- Lower half of a housing on a therapy glove's cuff. It carries an air splitter and keeps tugs on the hose away from the splitter's tails.
- Datum: the splitter's middle in plan, y toward the fingers, z = 0 on top of the cuff's edge binding.
- Splitter: 7.4 mm rod along x at z = 7.5, from x = -26 to 27.2 with its plug.
- Tubes at z = 7.5: four of 5 mm leave forward at x = ±7 and ±21. Rearward leave a 5 mm tube at x = -18 and a 6 mm hose at x = 18; their tails end at y = -13.
- Cuff: its edge is at y = 2, and binding 0.5 mm thick covers it to y = 7. The cloth beyond can be sewn.
- The cover meets this part at z = 7.5. It brings pins 1.8 mm thick and 2.5 long at (±14, 11), and takes 2.2 mm screws at (±6, -8.6).
- 30,000 a year.

Splitting the housing at the tubes' level lets the splitter drop in with all its tubes already pushed on. The base is an ABS moulding, 59 x 32 mm with 1.6 mm walls. The inside just clears the splitter's plug and the ends of the rear tails.

Two ribs at x = ±12.5 cradle the splitter with 0.1 mm of play. At the back, two more ribs and the rear wall squeeze tube and hose by 0.15 mm a side, so a tug is held there. The front openings have 0.3 mm of play instead, since those tubes splay.

A pad, 32 x 7 mm, stands 0.5 mm down to meet the cloth beyond the binding. It has eight stitch holes. The screws lie behind the cuff's edge, so a driver reaches them from below after sewing. Their heads sink into 5.2 mm wells. Two posts with 2 mm holes take the cover's pins.

The mould opens up and down, with no side core.

The part in FreeCAD (millimetres):

```python
"""Manifold base."""

import math
import FreeCAD as App
import Part
from FreeCAD import Vector

X_WAY, Y_WAY, Z_WAY = Vector(1, 0, 0), Vector(0, 1, 0), Vector(0, 0, 1)
PLAY, LEAD_IN, DRAFT = 0.1, 0.3, 1  # a side; for all mouldings
BINDING_T = 0.5
MANIFOLD_L = 59
MANIFOLD_W = 32
MANIFOLD_R = 8
MANIFOLD_WALL = 1.6
PORT_H = 7.5
PORT_PITCH, REAR_PORT_X, SADDLE_X, MANIFOLD_SCREW = 14, 18, 12.5, (6, -8.6)
GALLERY_D = 7.4
GALLERY_L = 52
PORT_ROOT = 7
HOSE_CLAMP, HOSE_SQUEEZE = (11, 1.4), 0.15  # ribs that squeeze hose and thumb tube on their tails, as the rear wall does behind them
TUBE = (5, 3)
HOSE = (6, 4)
BARB_L = 6
VALVE_SPLAY = {"index": (16, -19), "middle": (8, -7), "ring": (0, 6), "little": (-8, 20)}  # the four front tubes, from -x to +x; only the names are used here, not the angles
SCREW_CLEAR = 2.5


def rod(d, length, at, direction=Z_WAY):
    return Part.makeCylinder(d / 2, length, at, direction)


def rounded_rectangle(length, width, radius, z):
    """A closed wire about the z axis, at height z."""
    x, y = length / 2 - radius, width / 2 - radius
    centres = [(x, y), (-x, y), (-x, -y), (x, -y)]
    arcs = [Part.makeCircle(radius, Vector(cx, cy, z), Z_WAY, 90 * k, 90 * (k + 1)) for k, (cx, cy) in enumerate(centres)]
    lines = [Part.makeLine(a.Vertexes[-1].Point, b.Vertexes[0].Point) for a, b in zip(arcs, arcs[1:] + arcs[:1])]
    return Part.Wire([edge for pair in zip(arcs, lines) for edge in pair])


def slab(length, width, radius, z, height, taper=0, edge=0):
    """A round-cornered block from z, up or down; it narrows away from z by taper, and its far edge is rounded by edge."""
    root = rounded_rectangle(length, width, radius, z)
    if taper:
        inset = abs(height) * math.tan(math.radians(taper))
        far = rounded_rectangle(length - 2 * inset, width - 2 * inset, radius - inset, z + height)
        block = Part.makeLoft([root, far], True, True)
    else:
        block = Part.Face(root).extrude(Vector(0, 0, height))
    if edge:
        block = block.makeFillet(edge, [e for e in block.Edges if abs(e.CenterOfMass.z - (z + height)) < 1e-5])
    return block


def post(d, at, height, taper=DRAFT):
    """A boss or core pin, d across at its root at, up or down."""
    far_r = d / 2 - abs(height) * math.tan(math.radians(taper))
    return Part.makeCone(d / 2, far_r, abs(height), at, Vector(0, 0, math.copysign(1, height)))


def pilot(at, depth, d):
    """The cored hole for a thread-forming screw or a dowel, with a lead-in."""
    r, way = d / 2, Vector(0, 0, math.copysign(1, depth))
    far_r = r + 0.04 - abs(depth) * math.tan(math.radians(DRAFT * 0.6))
    lead_in = Part.makeCone(r + LEAD_IN, r + 0.04, LEAD_IN, at, way)
    core = Part.makeCone(r + 0.04, far_r, abs(depth) - LEAD_IN, at + way * LEAD_IN, way)
    return lead_in.fuse(core)


def rib(length, width, at, height):
    inset = abs(height) * math.tan(math.radians(DRAFT * 0.6))
    wires = []
    for z, off in ((0, 0), (height, inset)):
        x, y = length / 2 - off, width / 2 - off
        corners = [(-x, -y), (x, -y), (x, y), (-x, y), (-x, -y)]
        wires.append(Part.makePolygon([at + Vector(cx, cy, z) for cx, cy in corners]))
    return Part.makeLoft(wires, True, True)


def ports():
    """The splitter's hose tails in the manifold's frame: name: (tube, the tail's root, its direction)."""
    front = {name: (TUBE, Vector((k - 1.5) * PORT_PITCH, PORT_ROOT, PORT_H), Y_WAY) for k, name in enumerate(VALVE_SPLAY)}
    back = Vector(0, -1, 0)
    return {**front, "thumb": (TUBE, Vector(-REAR_PORT_X, -PORT_ROOT, PORT_H), back), "hose": (HOSE, Vector(REAR_PORT_X, -PORT_ROOT, PORT_H), back)}


GALLERY = Vector(-GALLERY_L / 2, 0, PORT_H)


def manifold_body(height):
    return slab(MANIFOLD_L, MANIFOLD_W, MANIFOLD_R, PORT_H, height, DRAFT * 1.5, 2 if height > 0 else 1)


def manifold_half(height):
    """A shell of the manifold from the tubes' level, up or down, with its saddles for the splitter."""
    side, inside = math.copysign(1, height), abs(height) - MANIFOLD_WALL
    floor = PORT_H + side * inside
    half = manifold_body(height)
    half = half.cut(slab(MANIFOLD_L - 2 * MANIFOLD_WALL, MANIFOLD_W - 2 * MANIFOLD_WALL, MANIFOLD_R - MANIFOLD_WALL, PORT_H, side * inside, DRAFT * 1.5, 0.6))
    ribs = [rib(1.2, GALLERY_D + 4, Vector(x, 0, floor), -side * inside) for x in (-SADDLE_X, SADDLE_X)]
    ribs += [rib(*HOSE_CLAMP, Vector(x, -PORT_ROOT - BARB_L / 3, floor), -side * inside) for x in (-REAR_PORT_X, REAR_PORT_X)]
    half = half.multiFuse(ribs).removeSplitter()
    half = half.cut(rod(GALLERY_D + 2 * PLAY, GALLERY_L, GALLERY, X_WAY))
    half = half.cut([rod(tube[0] + (0.6 if name in VALVE_SPLAY else -2 * HOSE_SQUEEZE), 14, at, way) for name, (tube, at, way) in ports().items()])
    return half.removeSplitter()


MANIFOLD_SCREWS = [(side * MANIFOLD_SCREW[0], MANIFOLD_SCREW[1]) for side in (-1, 1)]
MANIFOLD_SEAT = PORT_H - 1.5  # the screws' heads bear here
PAD_Y, PAD, PAD_STITCHES = 10.6, (32, 7), (6, 3.4, 4, 2)  # the sewing pad: pitches and counts of its holes
DOWELS, DOWEL = [(side * PORT_PITCH, 11) for side in (-1, 1)], (1.8, 2.5)  # diameter, length


def manifold_underside():
    """Screw wells, and the stitch holes in the sewing pad."""
    wells = [hole for x, y in MANIFOLD_SCREWS for hole in (post(5.2, Vector(x, y, 0), MANIFOLD_SEAT), rod(SCREW_CLEAR, PORT_H - MANIFOLD_SEAT, Vector(x, y, MANIFOLD_SEAT)))]
    dx, dy, nx, ny = PAD_STITCHES
    stitches = [Vector((i - (nx - 1) / 2) * dx, PAD_Y + (j - (ny - 1) / 2) * dy, -1) for i in range(nx) for j in range(ny)]
    return wells + [rod(1.4, MANIFOLD_WALL + 1, at) for at in stitches]


base = manifold_half(-PORT_H)
base = base.fuse(slab(*PAD, 2, 0, -BINDING_T).translated(Vector(0, PAD_Y, 0)))
base = base.multiFuse([post(7.6, Vector(x, y, 1), PORT_H - 1) for x, y in MANIFOLD_SCREWS] + [post(4.6, Vector(x, y, 1), PORT_H - 1) for x, y in DOWELS])
base = base.removeSplitter()
base = base.cut(manifold_underside() + [pilot(Vector(x, y, PORT_H), MANIFOLD_WALL - PORT_H, DOWEL[0] + 0.2) for x, y in DOWELS])

result = base.removeSplitter()
Part.show(result)
```
